Each of a crawler's eight bottom rollers needs a wheel body that rolls on the guide horns of a rubber track and keeps the track in line; it normally carries 8.4 kN, but 34 kN when it stands alone on a kerb. From the roller's middle plane, the horns' tips reach from 16 to 36 mm on both sides, and the horns are 26 mm high; the axle stands 55 mm above their tips. The body turns on two flanged bushes, 46 mm outside and 25 mm long with flanges of 58 x 3 mm, whose outer faces lie at ±49.25 mm, and outside them sit face seals that need housings of 68 mm diameter and 10 mm depth. Fixed collars begin at ±61.5 mm, the roller runs in mud with oil inside, and 960 are needed a year.

The axle height sets the tread at 110 mm diameter. It runs from 13 to 42 mm on each side, so the horn tips are fully supported. Between them a flange of 136 mm diameter reaches 13 mm down into the gap, half the horns' height. Its sides slope, and its root leaves 3 mm to each horn tip.

I turn the shell from solid 42CrMo4 bar of 140 mm, drilled through. Thick tube would save the drilling 960 times a year, but at this diameter it is commonly rolled with bores of some 70 mm and more, too wide for the 46 mm bush seats. The tread is induction hardened against grit. After that, both bush seats are ground in one holding, so that they stay in line. At 34 kN the bushes see 34,000 / (2 x 25 x 40) = 17 MPa on a 40 mm shaft.

Between the seats a pocket of 78 mm diameter and 44 mm length holds the oil. The shell ends at ±59.25 mm, 2.25 mm short of the collars.

The part in CadQuery (millimetres):

```python
"""Roller shell."""

import cadquery as cq

ROLLER_D = 110
FRAME_HALF = 90
FRAME_T = 8
FRAME_IN = FRAME_HALF - FRAME_T
BUSH_BORE = 40
BUSH_D = 46
BUSH_FLANGE_D = 58
BUSH_FLANGE_T = 3
THRUST_L = 22
END_FLOAT = 0.25
SEAL_HOUSING_D = 68
SEAL_DEPTH = 10
COLLAR_L = 20
SHIM_T = 0.5
COLLAR_LAND = COLLAR_L - SEAL_DEPTH  # length of a fixed collar beyond the shaft's shoulder
ROLLER_SHOULDER = FRAME_IN - SHIM_T - COLLAR_LAND
ROLLER_HALF = ROLLER_SHOULDER - THRUST_L - END_FLOAT + SEAL_DEPTH
ROLLER_OIL_ROOM = (-22, 44, 78)
ROLLER_OUTSIDE = [(68, 0), (68, 8), (66.5, 9.5), (ROLLER_D / 2, 13), (ROLLER_D / 2, 42), (39, 47), (39, ROLLER_HALF - 1), (38, ROLLER_HALF)]


def turned(points):
    return cq.Workplane("XZ").polyline(points).close().revolve(360, (0, 0, 0), (0, 1, 0))


def both_ways(half):
    return [(r, -z) for r, z in half[::-1] if z] + [(r, z) for r, z in half if z]


def groove(groove, open_to):
    z, width, d = groove
    return turned([(d / 2, z), (open_to / 2, z), (open_to / 2, z + width), (d / 2, z + width)])


def wheel_bore(half):
    """For a bush, its flange and a seal."""
    floor, flange_r = half - SEAL_DEPTH, BUSH_FLANGE_D / 2 + 0.5
    return [(BUSH_D / 2, floor - BUSH_FLANGE_T - 0.5), (BUSH_D / 2 + 0.5, floor - BUSH_FLANGE_T), (flange_r, floor - BUSH_FLANGE_T), (flange_r, floor),
            (SEAL_HOUSING_D / 2, floor), (SEAL_HOUSING_D / 2, half - 1), (SEAL_HOUSING_D / 2 + 0.6, half)]


shell = turned(both_ways(ROLLER_OUTSIDE) + both_ways(wheel_bore(ROLLER_HALF))[::-1])
shell = shell.cut(groove(ROLLER_OIL_ROOM, BUSH_BORE))

result = shell
```
